Front end of an 80 mm servo motor: it bolts the motor to a machine and carries the shaft's locating bearing. z runs rearward from the mounting face.
- Machine: 80 mm square face, pilot 70 h7, 3 mm forward; four M6 socket screws from behind, 90 mm circle, 45°.
- Oil seal 24x38x5, front at z=-2.4.
- Bearing 25x47x12 from z=6, held both ways: 562 N radial, 207 N axial.
- Tubular frame: face at z=18.7, bore 73 mm. Four M4 screws come through it, 83 mm circle, 59° and every 90°, tips at z=12.5. One 2.5 mm dowel stands 6 mm out, 80 mm circle, 22°.
- Shaft parts turn between seal and bearing, up to 32 mm across.
- Windings begin at z=23.7.
- The frame joint is IP65 and may reach 111 °C.
- 20,000 a year.

The bracket must keep pilot, seal and bearing on one axis and still be cheap at 20,000 a year. It is die cast in A380; the seats, the mounting face, the joint and the holes are then machined.

The bearing sits against a shoulder with a 42 mm bore, and a retaining ring in a 49.5 mm groove holds it from behind. The seal has its own 1 mm stop with a 36 mm bore, which clears the turning parts.

Behind the 7.5 mm flange the corners are recessed, with 14.4 mm scallops for the M6 heads. Eight 2 mm ribs tie the bearing boss to the outer wall, so the space between can stay hollow.

A 72.96 mm spigot centres the frame and carries an O-ring of 1.5 mm cord, squeezed by 23 %. The dowel's hole is 2.7 mm, since it only sets the angle. The M4 screws engage 6.2 mm of thread, about one and a half diameters.

CAD program (build123d, mm):

```python
"""Front bracket."""

from math import cos, radians, sin, tan
from build123d import *

FLANGE, FLANGE_T, FLANGE_R = 80, 7.5, 5
PILOT_D, PILOT_H = 70, 3
MOUNT_PCD, MOUNT_D = 90, 6.6
FRAME_Z = 18.7
RECESS_R = 6.5
RECESS_AT = MOUNT_PCD / 2 * cos(radians(45)) - RECESS_R
SCALLOP_D = 14.4
LOBE_R = 1
TIE_PCD = 83
TIE_ANGLE = 59
TIE_TAP_DEPTH = 7.5
TIE_DRILL_DEPTH = 12
DOWEL_PCD = 80
DOWEL_ANGLE = 22
DOWEL_HOLE = 2.7
DOWEL_DEPTH = 7
LEAD_IN = 0.5
EDGE_BREAK = 0.3
SLIP = 0.1
STOCK = 0.5
CAST_R = 0.8
PITCH = {2: 0.4, 3: 0.5, 4: 0.7}
DRILL_POINT = 140
BRACKET_DRAFT = 1.1
CORE_DRAFT = 3
DEEP_DRAFT = 1.4
SPIGOT_H = 4.5
SPIGOT_PLAY = 0.04
GLAND_W = 2
GLAND_H = 1.15
GLAND_AT = 2
FRONT_BORE = 73
SEAL_OD = 38
SEAL_W = 5
SEAL_Z = -2.4
FRONT_BEARING = (25, 47, 12)
FRONT_BEARING_Z = 6
BORE_CLIP_D = 49.5
BORE_CLIP_T = 1.75
CLIP_PLAY = 0.1
SEAL_STOP_D, SEAL_STOP_T, BEARING_STOP_D, BOSS_D, BOSS_END = 36, 1, 42, 54, 22.5
BRACKET_ROOM_D, BRACKET_FLOOR, RIB_T, BRACKET_RIBS, BRACKET_RIB_H = 68, 0.5, 2, 8, 12
LOBE_PCD, LOBE_ANGLE, SIDE_PCD, SIDE_ANGLE, PIN_DRAFT = 81.8, 31, 78.2, 67.5, 2.2
BRACKET_CORE = (5.8, 15)
SIDE_CORE = (3.6, 14)


def lean(length, angle):
    """What a face with that draft gains or loses over a length."""
    return length * tan(radians(angle))


def polar(radius, angle):
    return radius * cos(radians(angle)), radius * sin(radians(angle))


def circle_of(pcd, count, first=0):
    return [polar(pcd / 2, first + 360 * k / count) for k in range(count)]


def corners_of(across, along):
    return [(i * across / 2, j * along / 2) for i in (-1, 1) for j in (-1, 1)]


def level(z):
    return Plane.XY.offset(z)


def half_section(outline):
    """Sketch of a turned outline, to revolve about Z."""
    with BuildSketch(Plane.XZ) as sketch:
        Polygon(*[(d / 2, z) for d, z in outline], align=None)
    return sketch.sketch


def discs(d, spots, plane=Plane.XY):
    with BuildSketch(plane) as sketch:
        with Locations(*spots):
            Circle(d / 2)
    return sketch.sketch


def pad(size, radius, plane=Plane.XY, spots=((0, 0),)):
    with BuildSketch(plane) as sketch:
        with Locations(*spots):
            RectangleRounded(size[0], size[1], radius)
    return sketch.sketch


def tapped_hole(size, tap_depth, drill_depth):
    """A blind metric thread with its tap hole and drill point, from z = 0 down."""
    core = size - PITCH[size]
    point = lean(core / 2, 90 - DRILL_POINT / 2)
    with BuildPart() as hole:
        revolve(half_section([(0, 0), (size, 0), (size, -tap_depth), (core, -tap_depth), (core, -drill_depth), (0, -drill_depth - point)]), Axis.Z)
    return hole.part


def broken_hole(d, length):
    """A through hole from z = 0 up, with both its edges broken."""
    mouth = d + 2 * EDGE_BREAK
    with BuildPart() as hole:
        revolve(half_section([(0, 0), (mouth, 0), (d, EDGE_BREAK), (d, length - EDGE_BREAK), (mouth, length), (0, length)]), Axis.Z)
    return hole.part


def spigot_outline(d, bore, root, way):
    """A spigot from its tip to its root, with lead-in, and the O-ring groove in it; way is +1 if it points to the rear."""
    tip, floor = root + way * SPIGOT_H, bore - 2 * GLAND_H
    near, far = root + way * (GLAND_AT - GLAND_W / 2), root + way * (GLAND_AT + GLAND_W / 2)
    return [(d - 2 * LEAD_IN, tip), (d, tip - way * LEAD_IN), (d, root)], [(d + 1, near), (floor, near), (floor, far), (d + 1, far)]


MOUNT_HOLES = circle_of(MOUNT_PCD, 4, 45)
TIE_HOLES, SPARE_LOBES = circle_of(TIE_PCD, 4, TIE_ANGLE), circle_of(LOBE_PCD, 4, LOBE_ANGLE)
DOWEL_AT = polar(DOWEL_PCD / 2, DOWEL_ANGLE)
BEARING_BACK = FRONT_BEARING_Z + FRONT_BEARING[2]
SEAL_BACK = SEAL_Z + SEAL_W
PILOT_OUTLINE = [(PILOT_D - 2 * LEAD_IN, -PILOT_H), (PILOT_D, LEAD_IN - PILOT_H), (PILOT_D, 0)]
FRONT_SPIGOT, FRONT_GLAND = spigot_outline(FRONT_BORE - SPIGOT_PLAY, FRONT_BORE, FRAME_Z, 1)
SEAL_BORE = [(SEAL_OD + 2 * LEAD_IN, -PILOT_H), (SEAL_OD, LEAD_IN - PILOT_H), (SEAL_OD, SEAL_BACK), (SEAL_STOP_D, SEAL_BACK)]
BEARING_BORE = [(FRONT_BEARING[1] + 2 * LEAD_IN, BOSS_END), (FRONT_BEARING[1], BOSS_END - LEAD_IN), (FRONT_BEARING[1], FRONT_BEARING_Z),
                (BEARING_STOP_D, FRONT_BEARING_Z), (BEARING_STOP_D, SEAL_BACK + SEAL_STOP_T), (SEAL_STOP_D, SEAL_BACK + SEAL_STOP_T), (SEAL_STOP_D, SEAL_BACK)]


def front_bracket_casting():
    """The die casting, parted at the flange face, with stock on its faces, spigots and bores."""
    joint, tip, stop = FRAME_Z + STOCK, FRAME_Z + SPIGOT_H, SEAL_BACK + SEAL_STOP_T + STOCK
    seat, spigot, pilot = FRONT_BEARING[1] - STOCK, FRONT_BORE + STOCK, PILOT_D + STOCK
    with BuildPart() as casting:
        extrude(pad((FLANGE, FLANGE), FLANGE_R, level(-STOCK)), joint + STOCK, taper=BRACKET_DRAFT)
        recess = 2 * (FLANGE / 2 - RECESS_AT) + 2 * RECESS_R
        places = corners_of(2 * RECESS_AT + recess, 2 * RECESS_AT + recess)
        extrude(pad((recess, recess), RECESS_R, level(joint), places), FLANGE_T - joint, taper=DEEP_DRAFT, mode=Mode.SUBTRACT)
        # Rounded edges on the lobes, and a scallop round each mounting screw's head
        lobe_edges = casting.edges().filter_by_position(Axis.Z, FLANGE_T + 1, joint - 1)
        fillet(lobe_edges.sort_by_distance((0, 0, (FLANGE_T + joint) / 2))[-8:], LOBE_R)
        extrude(discs(SCALLOP_D, MOUNT_HOLES, level(joint)), FLANGE_T - joint, taper=DEEP_DRAFT, mode=Mode.SUBTRACT)
        revolve(half_section([(0, -PILOT_H), (pilot, -PILOT_H), (pilot + 2 * lean(PILOT_H, CORE_DRAFT), -STOCK),
                              (spigot + 2 * lean(SPIGOT_H, CORE_DRAFT), joint), (spigot, tip), (0, tip)]), Axis.Z)
        # The ribbed room between bearing boss and wall
        with BuildPart(mode=Mode.SUBTRACT) as room:
            narrow = 2 * lean(tip - BRACKET_FLOOR, PIN_DRAFT)
            revolve(half_section([(BOSS_D + narrow, BRACKET_FLOOR), (BRACKET_ROOM_D - narrow, BRACKET_FLOOR), (BRACKET_ROOM_D, tip),
                                  (0, tip), (0, BOSS_END), (BOSS_D, BOSS_END)]), Axis.Z)
            with BuildSketch(level(BRACKET_FLOOR + BRACKET_RIB_H)):
                with PolarLocations((BOSS_D + BRACKET_ROOM_D) / 4, BRACKET_RIBS):
                    Rectangle(BRACKET_ROOM_D - BOSS_D, RIB_T)
            extrude(amount=-BRACKET_RIB_H, taper=-CORE_DRAFT, mode=Mode.SUBTRACT)
            fillet(room.edges().filter_by_position(Axis.Z, BRACKET_FLOOR - 1, BRACKET_FLOOR + BRACKET_RIB_H - 1), CAST_R)
        seal, neck, relief = SEAL_OD - STOCK, SEAL_STOP_D - 2 * STOCK, BEARING_STOP_D - STOCK
        revolve(half_section([(0, -PILOT_H), (seal, -PILOT_H), (seal - 2 * lean(SEAL_W, CORE_DRAFT), SEAL_BACK - STOCK), (neck, SEAL_BACK - STOCK),
                              (neck + 2 * lean(SEAL_STOP_T + 2 * STOCK, CORE_DRAFT), stop), (relief - 2 * lean(FRONT_BEARING_Z - stop, CORE_DRAFT), stop),
                              (relief, FRONT_BEARING_Z + STOCK), (seat - 2 * lean(BOSS_END - FRONT_BEARING_Z, PIN_DRAFT), FRONT_BEARING_Z + STOCK),
                              (seat, BOSS_END), (0, BOSS_END)]), Axis.Z, mode=Mode.SUBTRACT)
        extrude(discs(MOUNT_D - STOCK, MOUNT_HOLES, level(-STOCK)), FLANGE_T + STOCK, taper=CORE_DRAFT, mode=Mode.SUBTRACT)
        # Cored leads for the tie screws, and cores that thin the lobes
        extrude(discs(4 - PITCH[4] - 0.05, TIE_HOLES, level(joint)), -TIE_DRILL_DEPTH - STOCK, taper=CORE_DRAFT, mode=Mode.SUBTRACT)
        for (d, depth), spots in ((BRACKET_CORE, SPARE_LOBES), (SIDE_CORE, circle_of(SIDE_PCD, 4, SIDE_ANGLE))):
            extrude(discs(d, spots, level(joint)), -depth, taper=PIN_DRAFT, mode=Mode.SUBTRACT)
    return casting.part


with BuildPart() as bracket:
    add(front_bracket_casting())
    past, tip = 2 * FLANGE, FRAME_Z + SPIGOT_H
    revolve(half_section([*PILOT_OUTLINE, (past, 0), (past, -PILOT_H)]), Axis.Z, mode=Mode.SUBTRACT)
    revolve(half_section([*FRONT_SPIGOT, (past, FRAME_Z), (past, tip)]), Axis.Z, mode=Mode.SUBTRACT)
    revolve(half_section(FRONT_GLAND), Axis.Z, mode=Mode.SUBTRACT)
    revolve(half_section([(0, -PILOT_H), *SEAL_BORE[:-1], *BEARING_BORE[::-1], (0, BOSS_END)]), Axis.Z, mode=Mode.SUBTRACT)
    extrude(discs(BORE_CLIP_D, [(0, 0)], level(BEARING_BACK)), BORE_CLIP_T + CLIP_PLAY, mode=Mode.SUBTRACT)
    # The mounting holes are broken at both ends, and so is the flange face's rim
    with Locations(*MOUNT_HOLES):
        add(broken_hole(MOUNT_D, FLANGE_T), mode=Mode.SUBTRACT)
    chamfer(bracket.faces().filter_by(Plane.XY).filter_by_position(Axis.Z, -SLIP, SLIP).sort_by(SortBy.AREA)[-1].outer_wire().edges(), EDGE_BREAK)
    with Locations(*[(x, y, FRAME_Z) for x, y in TIE_HOLES]):
        add(tapped_hole(4, TIE_TAP_DEPTH, TIE_DRILL_DEPTH), mode=Mode.SUBTRACT)
    extrude(discs(DOWEL_HOLE, [DOWEL_AT], level(FRAME_Z)), -DOWEL_DEPTH, mode=Mode.SUBTRACT)

result = bracket.part
```
